A sheet-steel hood covers a belt drive on top of a robot's cross arm, and this part closes its front. Heights are from the arm's top, widths from the inside of the hood's removable side wall. The fixed back wall is 98 mm away, and the underside of the roof is at 239 mm. An energy chain fixed under the roof leaves through the front: it fills widths 40 to 94 mm and heights 198 to 233 mm. Below, a moving toothed belt passes, its back 27.5 mm above the arm. The part must shield the pulley from dropped sprues, stiffen the roof's free edge beside the chain, and stay put when the side wall comes off. One per robot, 150 a year, painted.

Everything that passes through here does so at the top or the bottom, so a flat sheet with one notch is enough. It is laser-cut from 2 mm DC01 and needs no bend.

The sheet fills the whole 98 mm between the walls from 60 to 190 mm above the arm. Its lower edge stays 32 mm clear of the belt. Above 190 mm only a strip 36 mm wide goes on up to the roof. That leaves the chain 4 mm at its side and 8 mm below. The notch's inner corner has a 3 mm radius, so no crack starts there when the chain shakes the roof.

The strip is worth keeping: it ties the roof's free edge to the sheet below, close to where the chain hangs. The sheet is welded to the back wall and the roof, and only butts against the side wall, which can then be taken off alone.

The part in build123d (millimetres):

```python
"""Hood face. z = 0 lies 46 mm below the arm's top; y = 0 is the inside of the removable side wall."""

from build123d import *

EX = Vector(1, 0, 0)
HOOD_R = 287
HOOD_W = 102
HOOD_T = 2
HOOD_FACE_Z = (106, 236)
HOOD_FACE_W = 36


def outline(points, radii=0):
    """A polygon with rounded corners: one radius, or one for each corner."""
    radii = radii if isinstance(radii, (list, tuple)) else [radii] * len(points)
    with BuildSketch() as sketch:
        Polygon(*points, align=None)
        for corner, radius in zip(points, radii):
            if radius:
                fillet(sketch.vertices().sort_by_distance((*corner, 0))[0], radius)
    return sketch.sketch


def along_x(sketch, x, mode=Mode.ADD):
    """Extrudes a sketch of (y, z) between two values of x."""
    extrude(Plane.YZ.offset(min(x)) * sketch, abs(x[1] - x[0]), dir=EX, mode=mode)


w, (low, sill), top = HOOD_W - 2 * HOOD_T, HOOD_FACE_Z, HOOD_R - HOOD_T
with BuildPart() as part:
    along_x(outline([(0, low), (w, low), (w, sill), (HOOD_FACE_W, sill), (HOOD_FACE_W, top), (0, top)], [0, 0, 0, 3, 0, 0]), (-HOOD_T, 0))

result = part.part
```
